On the ceramic of a power module, one conductor joins a thyristor's cathode to a screw terminal and also feeds a small control tab. Coordinates are from the ceramic's centre, in mm.

- Soldered on it: the cathode bridge (x -10 to -7, y -4.5 to 0.75), the terminal's foot (x -6.5 to 0.5, y -5 to -0.8) and the tab's foot (x 24.1 to 26.9, y -4.7 to -2.5, its heel overhanging to y = -6.3). Each needs 0.3 of copper round it.
- Live neighbours, to be kept 0.9 away: copper left of x = -11.7; copper above y = 1.95 for x up to 0.8; copper from x = 1.7 to 21.8 above y = -4.8.
- A gate track below y = -7, with a pad right of x = 28.0 that rises to y = -4.4, needs only 0.5.
- All conductors finish 0.3 above the ceramic.
- 180 A RMS from bridge to terminal; under 1 A to the tab.
- 200,000 a year.

The two currents differ so much that the shape is a broad body with a thin tail. The body, 11.6 x 7.55 mm, fills the space its live neighbours leave. Bridge and terminal foot stand only 0.5 mm apart on it, so the main current crosses very little foil.

The tail has to pass between the copper at y = -4.8 and the gate track at y = -7. Taking 0.9 and 0.5 mm of gap from those 2.2 mm leaves a 0.8 mm track, ample for the tab. It ends in a 3.4 x 4.3 mm pad that also lies under the overhanging heel.

The material is oxygen-free copper foil, 0.3 mm thick, which bonds directly to alumina without a filler. A die blanks it; the 0.8 mm track is more than twice the foil's thickness, and all corners have 0.2 mm radii.

The part in build123d (millimetres):

```python
"""Cathode island."""

from math import radians, tan
from build123d import *

DRAFT, PLAY = 0.5, 0.2
BODY_L = 69.2
RIM_Z, RIM_T = 24, 0.9
SKIRT_Z = 0.2
LEAN = (RIM_Z - SKIRT_Z) * tan(radians(DRAFT))
RIM_X = BODY_L / 2 - LEAN
COVER_END = 26.2
LIP_X = RIM_X - RIM_T - PLAY
CERAMIC_W = 17.4
FOIL_T = 0.3
FOIL_R = 0.2
GAP, LAND = 0.9, 0.3  # bare ceramic round each island, and copper round what is soldered on
TRACK_W = 0.8
TRACK_GAP = 0.5
FOIL_Y = CERAMIC_W / 2 - GAP
CHIP = 12
CHIP_X = (-18, 8)
CHIP_Y = FOIL_Y - LAND - CHIP / 2
TAB_W = 2.8
TAB_X = (COVER_END + LIP_X) / 2  # middle of the control tab's blade; its foot stands aside by TAB_SHIFT
CATHODE_TAB_Y = 2.5
TAB_SHIFT = -4.2
SEAT = CHIP / 2 + LAND
FRONT, MID_FROM, MID_TO = CHIP_Y - SEAT, CHIP_X[0] + SEAT + GAP, CHIP_X[1] - SEAT - GAP
TAIL_Y = TRACK_W + TRACK_GAP - FOIL_Y
GATE_PAD = (TAB_X - TAB_W / 2 - LAND, TAB_X + TAB_W / 2 + LAND)
CATHODE_PAD = (GATE_PAD[0] + TAB_SHIFT, GATE_PAD[1] + TAB_SHIFT)
CATHODE_ISLAND = [(MID_FROM, MID_TO, TAIL_Y, CHIP_Y - GAP / 2), (MID_FROM, CATHODE_PAD[1], TAIL_Y, FRONT - GAP),
                  (*CATHODE_PAD, TAIL_Y, LAND - CATHODE_TAB_Y)]


def patch(x0, x1, y0, y1, z=0):
    """A level rectangle, by its edges."""
    return Face.make_rect(x1 - x0, y1 - y0, Plane(((x0 + x1) / 2, (y0 + y1) / 2, z), x_dir=(1, 0, 0)))


patches = CATHODE_ISLAND

with BuildPart() as copper:
    with BuildSketch() as plan:
        add([patch(*edges) for edges in patches])
        fillet(plan.vertices(), FOIL_R)
    extrude(amount=FOIL_T)

result = copper.part
```
